- Purpose: hinge a drone's folding landing leg under its hub. Two per aircraft, 400 a year.
- Datum: the pivot's axis. x runs inboard, z up.
- The hub plate's underside is at z = 15.5 mm and begins 17 mm inboard. M3 screws go up into posts at x = 25 and 63 mm, 7.5 mm either side of the middle.
- The leg has two side plates, 31 mm apart inside, with a 1 mm washer inside each at the pivot.
- A 5 mm pivot bolt, and a 5 mm lock pin at x = 33, z = 0.
- Between the side plates, the leg's top is a flat face square to its strut, 14 mm from the pivot. Along the face, it reaches 5 mm outward and 33 mm inward of the pivot. The end of a 22 mm tube stands 0.6 mm proud of it.
- The leg swings from 20° outward of vertical to horizontal. It must stop at both ends.
- Landing load: 570 N up at the pivot, 390 N down at the lock pin.
- Outdoors, damp grass.

A channel suits this: a flat web for the screws and two flanges for the pins. I laser-cut it from 2 mm 5052-H32, which bends to a 2 mm inner radius without cracking, and anodise it.

It is 29 mm wide, which fills the 31 mm between the side plates with the two washers in place. The 25 mm inside lets the 22 mm tube end swing between the flanges. The length of 93 mm reaches past the inner screws.

The flange edge does the stopping. Round the pivot it is a 13.5 mm nose, 0.5 mm clear of the leg's flat face. A straight land 22 to 30 mm from the pivot meets that face when the leg is down, which lines up the lock holes. The upright outer edge, 14 mm from the pivot, meets it when the leg is horizontal.

At the pivot hole the load is 570 / (2 × 2 × 5) = 28.5 MPa.

The part in CadQuery (millimetres):

```python
"""Leg bracket. The pivot's axis is x here; y runs inboard, z up."""

import math

import cadquery as cq

ARM_Z = 290  # arm axes above the floor
PLATE_T = 2
M3_CLEAR = 3.2
CLAMP_H = 15.5
GRIP = CLAMP_H + PLATE_T  # from a tube's axis to the outer face of a plate
HUB_BOTTOM = ARM_Z - GRIP
PIVOT_Z = 257
PIVOT_HOLE = 5.1
SPLAY = 20
KNUCKLE, NOSE_R = 14, 13.5  # from the pivot to the leg's flat face, which swings clear of the bracket's nose
DOWN_STOP, UP_STOP = (22, 30), 3  # where the bracket's lands meet that face, measured along it from the pivot
WASHER_T = 1
BRACKET_W, BRACKET_L, BRACKET_T, BRACKET_BEND_R = 2 * (CLAMP_H - WASHER_T), 93, 2, 2
BRACKET_EDGE = [(29, -11), (40, -14), (47, -9), (BRACKET_L - KNUCKLE, -13)]  # the lower edge behind the heel, with its tooth
BRACKET_SCREWS = [(x, y) for x in (-7.5, 7.5) for y in (25, 63)]  # inward from the pivot, into posts that tie both hub plates
LOCK_Y, LOCK_HOLE = 33, 5.2


def turned(points, angle):
    c, s = math.cos(math.radians(angle)), math.sin(math.radians(angle))
    return [(x * c - y * s, x * s + y * c) for x, y in points]


def bracket_side(top):
    """The bracket's outline from the side, about the pivot, as wide as the bracket; x points toward the hub, y up."""
    nose, *land = turned([(0, -NOSE_R), *[(lever, -KNUCKLE) for lever in DOWN_STOP]], -SPLAY)
    (middle,) = turned([(0, -NOSE_R)], -(SPLAY + 90) / 2)
    return (
        cq.Workplane("YZ")
        .polyline([nose, *land, *BRACKET_EDGE, (BRACKET_L - KNUCKLE, top), (-KNUCKLE, top), (-KNUCKLE, UP_STOP), (-NOSE_R, 0)])
        .threePointArc(middle, nose)
        .close()
        .extrude(BRACKET_W / 2, both=True)
    )


top, corner = HUB_BOTTOM - PIVOT_Z, BRACKET_BEND_R + BRACKET_T
inside = (
    cq.Workplane("XY", origin=(0, 0, top - BRACKET_T))
    .rect(BRACKET_W - 2 * BRACKET_T, 2 * BRACKET_L)
    .extrude(-BRACKET_L)
    .edges("|Y and >Z")
    .fillet(BRACKET_BEND_R)
)
bracket = bracket_side(top).edges("|Y and >Z").fillet(corner).cut(inside)
bracket = (
    bracket.copyWorkplane(cq.Workplane("XY", origin=(0, 0, top)))
    .pushPoints(BRACKET_SCREWS)
    .hole(M3_CLEAR)
)
bracket = (
    bracket.copyWorkplane(cq.Workplane("YZ", origin=(BRACKET_W / 2, 0, 0)))
    .pushPoints([(0, 0)])
    .hole(PIVOT_HOLE)
    .pushPoints([(LOCK_Y, 0)])
    .hole(LOCK_HOLE)
)

result = bracket
```
